On top of each rotor pod of a spraying drone, a sealed three-pole plug joins the motor to its controller, and it needs shielding from knocks and from spray falling on it. Plug and socket together lie along the pod from 52 to 72 mm from the motor's axis, 18 mm wide and up to 6.2 mm above a flat lid 50 mm wide, and three 3.2 mm wires leave toward the motor. Two M3 screws that already hold the lid, 62 mm from the motor's axis and 21.5 mm to each side, can hold the shield too; the motor's spinning can has a radius of 44 mm, and 2,000 shields a year are wanted.

The plug is sealed by itself, so the shield can stay open at its ends. That makes it a plain hat section, sawn from aluminium profile in 28 mm lengths, with two drilled holes as the only further work.

The hood is 19 mm wide and 6.5 mm high inside, which clears the plug by 0.5 mm at each side and 0.3 mm above. Its walls are 1.5 mm, with the outer top edges rounded. Flanges 2 mm thick reach out to the lid's full 50 mm and take the two lid screws, so no extra fasteners are needed.

Lengthwise it runs from 74 to 46 mm from the motor's axis. That covers plug and socket and still leaves 2 mm to the spinning can. The wires leave by the open inner end, and water runs out the same way. It is tumbled and anodised.

The model, in FreeCAD:

```python
"""Phase cover. Lies on the lid, over the motor's plug.

The lid's top is z = 0. x = 0 is the cover's end 74 mm from the motor's axis, and x runs toward the motor;
LID_SCREWS and COVER_X are measured from the motor's axis.
"""

import FreeCAD as App
import Part
from FreeCAD import Vector

SIDES = (1, -1)
CLEAR = {3: 3.4, 4: 4.5, 5: 5.5}  # clearance holes
BOX_W = 50
LID_T = 2
LID_SCREWS = [(-62, sy * 21.5) for sy in SIDES]
COVER_X, COVER_HOOD, COVER_WALL = (-74, -46), (22, 8), 1.5

length = COVER_X[1] - COVER_X[0]
width, height = COVER_HOOD

plate = Part.makeBox(length, BOX_W, LID_T, Vector(0, -BOX_W / 2, 0))
hood = Part.makeBox(length, width, height, Vector(0, -width / 2, 0))
top_edges = [
    e for e in hood.Edges
    if abs(e.CenterOfMass.z - height) < 1e-6 and abs(e.CenterOfMass.x - length / 2) < 1e-6
]
hood = hood.makeFillet(COVER_WALL, top_edges)
cover = plate.fuse(hood).removeSplitter()

inner_width = width - 2 * COVER_WALL
cover = cover.cut(Part.makeBox(length, inner_width, height - COVER_WALL, Vector(0, -inner_width / 2, 0)))

for x, y in LID_SCREWS:
    cover = cover.cut(Part.makeCylinder(CLEAR[3] / 2, LID_T, Vector(x - COVER_X[0], y, 0)))

result = cover.removeSplitter()
Part.show(result)
```
